Design the chassis of a carton shuttle that runs along a rail at 3 m/s. With x along the rail and y across it, from its middle, it carries eight V rollers on 10 mm studs at x ±179 and ±246, y ±115.07; a servo on top at (243, −35) with a 60 mm pilot and M6 screws on an 84 mm square, whose pinion meshes with a rack below; two cross walls with M6 screws at x −288 and 173, y ±55; and side covers on M5 screws at x ±280, 294 mm apart inside. Controller, pump and power pickup also need M5 threads at (−13, 0), (113, 0), (−233, −50), (−107, −50) and (±58, 37), with ways for cables at (−46, 37) and (−60, −125); stop blocks below, on M8 screws at x ±85 and ±109, y 37, take 6.5 kN along x, 28 mm under its lower face. 200 a year, indoors.

One flat plate holds everything in place, so rollers and pinion are placed by bores in the same piece. It is laser-cut from 6061-T6; the roller holes and the servo's 60 mm seat are then bored in one set-up, because they set the mesh.

The plate is 600 × 294 × 12 mm. The width fills the space between the covers, and the length takes in the end rollers and the cover screws. Twelve millimetres leave 3.5 mm of metal on each side of the M5 threads in the edges, and give the M8 threads a full 12 mm. A hard stop makes 6.5 kN × 28 mm = 182 N m on two screws 24 mm apart, under 8 kN on either thread.

Wall and servo screws pass through 6.6 mm holes. Two 12 mm holes let the pickup's and the lamp's leads through.

The part in CadQuery (millimetres):

```python
"""Shuttle base."""

import cadquery as cq

PITCH = {3: 0.5, 4: 0.7, 5: 0.8, 6: 1, 8: 1.25, 10: 1.5, 12: 1.75, 16: 2, 30: 3.5}  # ISO 261 coarse threads
CLEAR = {3: 3.4, 4: 4.5, 5: 5.5, 6: 6.6, 8: 9, 10: 11, 12: 13.5, 16: 17.5}  # ISO 273 clearance holes
LEAD = 0.5  # lead-in chamfer of bores, spigots and shafts


def grid(us, vs):
    return [(u, v) for u in us for v in vs]


def pair(half, middle=0):
    return (middle - half, middle + half)


RAIL_WEB = 6
TRACK_EDGE = 98
CHANNEL_Y = 37
CHANNEL_W = 50
MODULE = 1.5
PINION_TEETH = 30
RACK_W = 20
PINION_D, RACK_BACK = MODULE * PINION_TEETH, CHANNEL_Y - CHANNEL_W / 2 - RAIL_WEB
RACK_PITCH_Y = RACK_BACK - RACK_W + MODULE
STRIKER_X = 97
STRIKER_SCREWS = grid(pair(12), [0])
BASE = (600, 294, 12)
ROLLER_X = (*pair(246), *pair(179))
ROLLER_ROOT = 34
ROLLER_PLAY = 0.07
ROLLER_STUD = 10
ROLLERS = grid(ROLLER_X, pair(TRACK_EDGE + ROLLER_ROOT / 2 + ROLLER_PLAY))
WALL_X = (-288, 173)
WALL_SCREWS = pair(55)
SKIRT_SCREWS = grid(pair(280), [BASE[2] / 2])
SERVO_AT = (243, RACK_PITCH_Y - PINION_D / 2)
SERVO_PILOT = 60
SERVO_SCREWS = grid(pair(42, SERVO_AT[0]), pair(42, SERVO_AT[1]))
SHUTTLE_UNITS = {"Shuttle controller": ((50, 0), (150, 150, 60)), "Vacuum pump": ((-170, -50), (150, 80, 70)), "Pickup": ((0, CHANNEL_Y), (140, 44, 44))}
PICKUP_LEAD = (-46, CHANNEL_Y)
LAMP_LEAD = (-60, -125)


def tap(body, face, points, d, depth):
    """Blind threads, with the core hole two pitches deeper."""
    pitch = PITCH[d]
    return (
        body.faces(face)
        .workplane(origin=(0, 0, 0))
        .pushPoints(points)
        .cboreHole(d - pitch, d, depth, depth + 2 * pitch)
    )


def moved(points, du=0, dv=0):
    return [(u + du, v + dv) for u, v in points]


STRIKER_HOLES = [p for x in pair(STRIKER_X) for p in moved(STRIKER_SCREWS, x, CHANNEL_Y)]


def unit_screws(name):
    (x, y), size = SHUTTLE_UNITS[name]
    return grid(pair(size[0] / 2 - 12, x), [y])


def make_shuttle_base():
    base = (
        cq.Workplane("XY")
        .box(*BASE, centered=(True, True, False))
        .faces(">Z")
        .workplane(origin=(0, 0, 0))
        .pushPoints(ROLLERS)
        .hole(ROLLER_STUD)
        .pushPoints(STRIKER_HOLES)
        .hole(8)
        .pushPoints(grid(WALL_X, WALL_SCREWS) + SERVO_SCREWS)
        .hole(CLEAR[6])
        .pushPoints([SERVO_AT])
        .cskHole(SERVO_PILOT, SERVO_PILOT + 2 * LEAD, 90)
        .pushPoints([p for name in SHUTTLE_UNITS for p in unit_screws(name)])
        .hole(5)
        .pushPoints([PICKUP_LEAD, LAMP_LEAD])
        .hole(12)
    )
    for face in ("<Y", ">Y"):
        base = tap(base, face, SKIRT_SCREWS, 5, 11)
    return base


result = make_shuttle_base()
```
